This gear is the last reduction between an electric motor and the sprocket of a rubber track. Take the face of the 6208 bearing's inner ring, against which it seats on a 40 mm shaft, as zero: the motor's pinion, module 3 with 17 teeth and 153 mm away, has its teeth from 15 to 44 mm, the iron case's wall fills the first 8 mm except for a 72 mm opening, and the case leaves a radius of 138 mm beyond it. The gear turns at 75 rpm in splash oil with 175 N m, and up to 500 N m in either direction when a track jams; the retaining washer and bolt head need 14 mm before the case's middle plane at 70 mm, and 600 gears are wanted a year.

The centre distance fixes 85 teeth, a 5:1 reduction, and an outside diameter of 261 mm, which clears the case by more than 7 mm.

At 500 N m the tooth force is 500 / 0.1275 = 3,920 N. On a 25 mm face that bends the teeth with about 120 MPa. Pitting under repeated jams matters more, so the gear is 16MnCr5, hobbed, case-hardened and ground. The teeth run from 17 to 42 mm, 2 mm inside the pinion's at both ends, so axial scatter never shortens the contact.

A 60 mm hub reaches from the bearing through the wall's opening, with 6 mm all round, and ends at 50 mm. Its length is for the keys: two 12 × 45 keys opposite each other, counted as one and a half, see 168 MPa at the peak, where one alone would see 250. Each tooth is 0.2 mm thinner than nominal, to give backlash in a cast case that warms up.

The model, in CadQuery:

```python
"""Final gear. z = 0 is the case's middle plane; the bearing's face, the brief's zero, is at z = 70, and the brief's distances run down from it."""

import math
import cadquery as cq


def polar(radius, angle):
    return (radius * math.cos(math.radians(angle)), radius * math.sin(math.radians(angle)))


EDGE = 0.5
KEY = {22: (6, 6, 3.5), 30: (8, 7, 4), 35: (10, 8, 5), 40: (12, 8, 5)}  # DIN 6885 by shaft: width, height, depth in the shaft
FINAL_MODULE = 3
FINAL_TEETH = 85
BACKLASH = 0.2
CASE_HALF = 85
SPIGOT_END = 70
FINAL_FACE = (28, 53)
GEAR_HUB = 20


def teeth_of(module, teeth):
    """Involute teeth of 20 degrees, the first on +x."""
    pitch = module * teeth / 2
    base, tip, root = pitch * math.cos(math.radians(20)), pitch + module, pitch - 1.25 * module

    def involute(r):
        return math.sqrt(max((r / base) ** 2 - 1, 0)) - math.acos(min(base / r, 1))

    def half(r):
        return math.degrees((math.pi * module / 2 - BACKLASH) / (2 * pitch) + involute(pitch) - involute(r))

    radii = [root + (tip - root) * (k / 5) ** 1.5 for k in range(6)]
    outline = cq.Workplane("XY").moveTo(*polar(root, -half(root)))
    for k in range(teeth):
        middle, after = 360 * k / teeth, 360 * (k + 1) / teeth
        rise, fall = ([polar(r, middle + side * half(r)) for r in radii] for side in (-1, 1))
        outline = (
            outline.spline(rise[1:], includeCurrent=True)
            .threePointArc(polar(tip, middle), fall[-1])
            .spline(fall[-2::-1], includeCurrent=True)
            .threePointArc(polar(root, (middle + after) / 2), polar(root, after - half(root)))
        )
    return outline.close()


def keyway_reach(shaft):
    return shaft / 2 + KEY[shaft][1] - KEY[shaft][2] + 0.3


def keyways(shaft):
    """Two opposite DIN 6885 keyways of a hub, on the x axis."""
    return cq.Workplane("XY").rect(2 * keyway_reach(shaft), KEY[shaft][0])


def gear(module, teeth, bore, face, hub):
    """hub: its diameter and both ends."""
    d, near, far = hub
    rim = (
        cq.Workplane("XY", origin=(0, 0, face[0]))
        .circle(module * (teeth + 2) / 2)
        .extrude(face[1] - face[0])
        .edges("%CIRCLE")
        .chamfer(EDGE)
        .intersect(teeth_of(module, teeth).extrude(CASE_HALF))
    )
    return (
        rim.union(cq.Workplane("XY", origin=(0, 0, near)).circle(d / 2).extrude(far - near))
        .cut(cq.Workplane("XY").circle(bore / 2).extrude(CASE_HALF))
        .faces("<Z or >Z")
        .edges()
        .chamfer(EDGE)
        .cut(keyways(bore).extrude(CASE_HALF))
    )


FINAL_GEAR = (FINAL_MODULE, FINAL_TEETH, 40, FINAL_FACE, (60, GEAR_HUB, SPIGOT_END))

result = gear(*FINAL_GEAR)
```
